Please design the bottom of a controller case, 426 mm wide and 346 deep, for indoor use. Ten a year. Measure x from the middle and y back from the front panel's rear face.

M3 screws come up from below into the walls at (±205.5, 50), (±205.5, 290) and (±170, 338.5). Rubber feet, each on an M4 clinch nut with a 5.4 mm shank, sit at (±185, 25) and (±185, 300). They carry the whole 12.4 kg. Six M4 standoffs hold the electronics plate 10 mm up, at x = -180 and 138, y = 45, 180 and 320. The plate starts at y = 30. The case holds mains, so the floor needs its own earth: an M4 x 12 weld stud inside, at (120, 16), takes the earth wire's ring terminal.

The power supply's M3 screws come up through that plate, their 5.6 mm heads below it, at x = -30.5 and 74.5, y = 233.5 and 310.5. They must come out without opening the case. Cooling air for 25 W enters here, through at least 2,300 mm². Nothing holds the front edge between the walls, whose flanges leave x = ±189 free.

The floor has to join walls, feet and electronics, and stay stiff along a front edge that has no screws. It is 1.2 mm DC01 steel, laser-cut with one fold and then powder coated, so ten a year need no tooling. The earth stud is a bought part, not drawn in the program. It is welded on before the coat and masked, because the coat insulates and the floor's screws can't be trusted to earth it.

The fold is a 12 mm lip, 370 mm long. It stays inside the ±189 mm left by the wall flanges and in front of the electronics plate. Slots 1.5 mm wide and 4 deep at its ends keep the corners from tearing in the brake. The front edge stops 0.3 mm short of the panel, so the panel seats on the walls and not on the floor.

Four 8 mm holes let the supply's 5.6 mm screw heads out from below. Air enters by 45 slots of 3 x 19 mm, 2,565 mm² in all, with 4 mm of metal between them. The feet stand near the corners, so each carries about 30 N close to a wall.

The part in build123d (millimetres):

```python
"""Floor."""

from build123d import *

CLEAR = {3: 3.4, 4: 4.5, 5: 5.5, 6: 6.6}  # clearance holes
CLINCH = {3: (4.2, 6.3, 1.5), 4: (5.4, 7.9, 2)}  # shank, body, height
SHEET = 1.2
BEND_R = 1.2
BEND_ZONE = BEND_R + SHEET
RELIEF_W, RELIEF_D = 1.5, 4  # slots beside a flange, so that its corners don't tear
CASE_W = 426
CASE_D = 346
SCREW_EDGE = 7.5  # case screws from the edge
COVER_GAP = 0.3  # lid and floor to the front panel
LIP_W, LIP_H = 370, 12  # stiffens the floor's front edge
COVER_SIDE_Y = (50, 290)
COVER_REAR_X = 170
COVER_SCREWS = [(s * (CASE_W / 2 - SCREW_EDGE), y) for s in (-1, 1) for y in COVER_SIDE_Y] + [(s * COVER_REAR_X, CASE_D - SCREW_EDGE) for s in (-1, 1)]
VENTS, VENT_PITCH, VENT_W, VENT_L, VENT_Y = 45, 7, 3, 19, 275.5
RUBBER_FEET = [(x, y) for x in (-185, 185) for y in (25, 300)]
STANDOFFS = [(x, y) for x in (-180, 138) for y in (45, 180, 320)]
SUPPLY_ACCESS = 8  # holes in the floor, through which the supply's screws come out
SUPPLY_AT = (22, 272)
SUPPLY_HOLES = (105, 77)
SUPPLY_SCREWS = [(SUPPLY_AT[0] + s * SUPPLY_HOLES[0] / 2, SUPPLY_AT[1] + t * SUPPLY_HOLES[1] / 2) for s in (-1, 1) for t in (-1, 1)]
UP = (Align.CENTER, Align.CENTER, Align.MIN)
CUT = Mode.SUBTRACT


def flange(at, inward, width, height):
    """A bend and its leg; at is the middle of its outer corner."""
    along = Vector(*inward, 0)
    with BuildPart() as leg:
        with BuildSketch(Plane((*at, 0), x_dir=along, z_dir=along.cross(Vector(0, 0, 1)))):
            with Locations((BEND_ZONE, BEND_ZONE)):
                Circle(BEND_ZONE)
                Circle(BEND_R, mode=CUT)
            Rectangle(BEND_ZONE, BEND_ZONE, align=Align.MIN, mode=Mode.INTERSECT)
            with Locations((0, BEND_ZONE)):
                Rectangle(SHEET, height - BEND_ZONE, align=Align.MIN)
        extrude(amount=width / 2, both=True)
    return leg.part


def cover_outline():
    """What lid and floor have in common."""
    with BuildSketch() as outline:
        with Locations((0, COVER_GAP)):
            Rectangle(CASE_W, CASE_D - COVER_GAP, align=(Align.CENTER, Align.MIN))
        fillet(outline.vertices(), 1)
        with Locations(*COVER_SCREWS):
            Circle(CLEAR[3] / 2, mode=CUT)
        with Locations((0, VENT_Y)), GridLocations(VENT_PITCH, 0, VENTS, 1):
            Rectangle(VENT_W, VENT_L, mode=CUT)
    return outline.sketch


def floor_outline():
    with BuildSketch() as outline:
        add(cover_outline())
        with Locations((0, COVER_GAP)):
            Rectangle(LIP_W, BEND_ZONE, align=(Align.CENTER, Align.MIN), mode=CUT)
        with Locations(*[(s * (LIP_W + RELIEF_W) / 2, COVER_GAP) for s in (-1, 1)]):
            Rectangle(RELIEF_W, RELIEF_D, align=(Align.CENTER, Align.MIN), mode=CUT)
        with Locations(*SUPPLY_SCREWS):
            Circle(SUPPLY_ACCESS / 2, mode=CUT)
        with Locations(*RUBBER_FEET):
            Circle(CLINCH[4][0] / 2, mode=CUT)
        with Locations(*STANDOFFS):
            Circle(CLEAR[4] / 2, mode=CUT)
    return outline.sketch


FLOOR_FLANGES = [((0, COVER_GAP), (0, 1), LIP_W, LIP_H, [])]
web = floor_outline()
flanges = FLOOR_FLANGES

with BuildPart() as sheet:
    extrude(web, amount=SHEET)
    for at, inward, width, height, holes in flanges:
        add(flange(at, inward, width, height))
        for along, up, d in holes:
            with Locations(Plane((at[0] + along * abs(inward[1]), at[1] + along * abs(inward[0]), up), z_dir=(*inward, 0))):
                Cylinder(d / 2, SHEET, align=UP, mode=CUT)

result = sheet.part
```
